- Carries part of a round work deck from a central hub to an outer ring.
- Radii are from the deck's axis. The ring's inner face is at 4,450 mm.
- Two 1,000 mm hub plates, with a 400 mm hole in the upper and lower one alike, lie 200 mm apart; the beam is welded between them.
- Eight beams meet there at 45°. Deck plates join along the beam's top.
- A filter is held down by an M12 screw from above, at 1,363 mm along the beam from the axis and 27 mm clockwise of its middle. Only one wall can be reached.
- Permanent load 5 kN at 1,500 mm; two workers, 3 kN, anywhere on the deck. Opposite beams act as one 8.9 m span.
- Damp air over fresh water.
- 12 a year.

Opposite beams span 8.9 m, so bending decides the section. The worst place is the filter's screw hole, with both workers over it: 14.8 kN m from the permanent load and 6.0 from them.

S355 box tube, 200 × 100 × 5 mm, fills the space between the hub plates and resists twist when only one side of the deck is loaded. With the hole taken out, its modulus is about 134 cm³, so the stress is 155 MPa against a yield of 355.

It is sawn square to 4,210 mm. The inner end starts at 240 mm radius, which leaves 260 mm to weld against each hub plate and keeps neighbouring beams apart. The outer corners just meet the curved ring.

A 16 mm hole in the top wall takes a closed M12 rivet nut, since nobody can hold a nut inside. Sawing and one drilled hole are all the cutting it needs. Against the damp, a 4 mm steel cap is welded into each end, and the beam is painted once the frame is welded up.

CAD program (build123d, mm):

```python
"""Radial beam. x runs outward from its inner end, 240 mm from the deck's axis; z runs up from its mid-height."""

import math
from build123d import *

def sin(degrees):
    return math.sin(math.radians(degrees))


def cos(degrees):
    return math.cos(math.radians(degrees))


def tan(degrees):
    return math.tan(math.radians(degrees))


RIVET_HOLE = {6: 9, 8: 11, 12: 16}
RING = (120, 80, 4, 8)
RING_OUT_R = 4570
RING_IN_R = RING_OUT_R - RING[0]
BEAM = (100, 200, 5, 10)
BEAMS = 8
BEAM_IN_R = 240
HALF_SECTOR = 180 / BEAMS
BEAM_L = math.sqrt(RING_IN_R**2 - (BEAM[0] / 2) ** 2) - BEAM_IN_R
TANK_R = 1270
TIE_OFF = 27
TIE_Y = (TANK_R * sin(HALF_SECTOR) - TIE_OFF) / cos(HALF_SECTOR)
BEAM_TIES = [(TANK_R * cos(HALF_SECTOR) + TIE_Y * sin(HALF_SECTOR) - BEAM_IN_R, side * TIE_OFF) for side in (1, -1)]
UP = (Align.CENTER, Align.CENTER, Align.MIN)


def drill(at, along, diameter, depth):
    """A hole from a point along a direction, in the part that is open."""
    with Locations(Plane(at, z_dir=along)):
        Cylinder(diameter / 2, depth, align=UP, mode=Mode.SUBTRACT)


def box_section(width, height, wall, radius):
    with BuildSketch() as section:
        if radius:
            RectangleRounded(width, height, radius)
            RectangleRounded(width - 2 * wall, height - 2 * wall, radius - wall, mode=Mode.SUBTRACT)
        else:
            Rectangle(width, height)
            Rectangle(width - 2 * wall, height - 2 * wall, mode=Mode.SUBTRACT)
    return section.sketch


def box_tube(section, length, start=(0, 0), end=(0, 0)):
    """Box tube along x from 0. Each end is cut at a mitre (across y) and a bevel (across z)."""
    with BuildPart() as tube:
        extrude(Plane.YZ.offset(-section[1]) * box_section(*section), length + 2 * section[1])
        split(bisect_by=Plane((0, 0, 0), z_dir=(1, -tan(start[0]), -tan(start[1]))), keep=Keep.TOP)
        split(bisect_by=Plane((length, 0, 0), z_dir=(1, -tan(end[0]), -tan(end[1]))), keep=Keep.BOTTOM)
    return tube.part


tie = BEAM_TIES[1]
drop_taps = []

with BuildPart() as beam:
    add(box_tube(BEAM, BEAM_L))
    drill((*tie, BEAM[1] / 2), (0, 0, -1), RIVET_HOLE[12], 2 * BEAM[2])
    for x in drop_taps:
        drill((x, BEAM[0] / 2, 0), (0, -1, 0), RIVET_HOLE[8], 2 * BEAM[2])

result = beam.part
```
